Each tine of a scrap grapple swings 65° on one level pin in a fork of the cage.
- The fork's bores are 40 mm in diameter and 27.9 mm long, and its outer faces are 140 mm apart.
- Between them turns a hub 83 mm wide, with two hardened bushes, bore 40 mm and 38 mm long, flush with its ends. The hub has its own grease nipple.
- On one outer face a bar 12.7 mm thick is fixed, its lower edge 20.5 mm above the pin's axis.
- Worst load: 170 kN, when the tine bites while open.
- The pin must not turn in the fork, and must not pinch the fork on the hub.
- It must come out for service, in a yard, with hand tools. 200 a year.

Half the load, 85 kN, passes from the middle of each bush to the middle of its fork bore, 33.5 mm away. In a 39.9 mm shank that makes about 460 MPa, too much for plain structural steel. Tempered 42CrMo4 carries it, and the shank is hardened and ground to run in the bushes.

The 56 mm head is 11 mm high and has a flat 20 mm from the axis. It slips under the bar with 0.5 mm to spare and can't turn.

The other end has an M36×3 thread behind a shoulder at 140.5 mm. A lock nut tightens on the shoulder, half a millimetre off the fork, so the fork stays free on the hub. One spanner removes it, as the bar holds the head.

Grease comes through the hub, so the pin stays solid. It is turned between chuck and centre, which explains the centre hole in its threaded end. In a plain 90° cone a 60° centre would stand on its tip. So the hole is a 60° cone, 8 mm wide at the mouth, with a 4 mm pilot hole. The tip reaches 6.9 mm in from the end face, and the pilot hole 8 mm, which clears it.

The model, in CadQuery:

```python
"""Pivot pin. z runs along its axis toward the nut, from the underside of the head, which lies on the fork; x points up, to the bar."""

import cadquery as cq

RUN_PLAY = 0.1  # off the shank, on which the bushes turn
EDGE_BREAK = 0.4
RIB_OUT = 70  # outer face of the fork, from the middle of the tine
PIVOT_D, PIVOT_HEAD, PIVOT_FLAT = 40, (56, 11), 20
PIVOT_THREAD = (36, 3, 48.5)
NUT_STAND = 0.5  # a nut seats on the shoulder of its pin, this far off the fork, and so can't draw the ears together
CENTRE_HOLE = 8  # across its mouth, in the threaded end
CENTRE_PILOT = (4, 8)  # diameter, and depth from the end face


def turned(outline, bore=None):
    """Revolves an outline of (diameter, z) about z, solid or with a bore that runs the same way."""
    inside = bore or [(0, outline[0][1]), (0, outline[-1][1])]
    points = [(d / 2, z) for d, z in outline + inside[::-1]]
    return cq.Workplane("XZ").polyline(points).close().revolve(360, (0, 0), (0, 1))


def groove(d, z0, z1, outside):
    """A groove in a shaft of the diameter outside."""
    return turned([(outside + 1, z0), (outside + 1, z1)], [(d, z0), (d, z1)])


def centre_hole(z):
    """A 60 degree cone, and a pilot hole that clears the tip of the centre."""
    d, depth = CENTRE_PILOT
    return turned([(d, z - depth), (d, z - (CENTRE_HOLE - d) / 2 * 3**0.5), (CENTRE_HOLE, z)])


def pin_head(d, h):
    return [(d - 3, -h), (d, 1.5 - h), (d, 0)]


def threaded_pin(d, head, grip, thread):
    """A headed pin with a shoulder for its nut, and a relief behind the thread."""
    major, pitch, length = thread
    shank, root, seat = d - RUN_PLAY, major - 1.5 * pitch, grip + NUT_STAND
    outline = [(shank, 0), (shank, seat - EDGE_BREAK), (shank - 2 * EDGE_BREAK, seat), (major, seat), (major, seat + length - pitch * 0.75), (root, seat + length)]
    return pin_head(*head) + outline, (root, seat, seat + 2 * pitch)


outline, relief = threaded_pin(PIVOT_D, PIVOT_HEAD, 2 * RIB_OUT, PIVOT_THREAD)
head_d, head_bottom = outline[1][0], outline[0][1]

flat = (
    cq.Workplane("XY", origin=(PIVOT_FLAT, 0, head_bottom - 1))
    .box(head_d, head_d, 1 - head_bottom, centered=(False, True, False))
)

result = (
    turned(outline)
    .cut(groove(*relief, outside=outline[-2][0]))
    .cut(centre_hole(outline[-1][1]))
    .cut(flat)
)
```
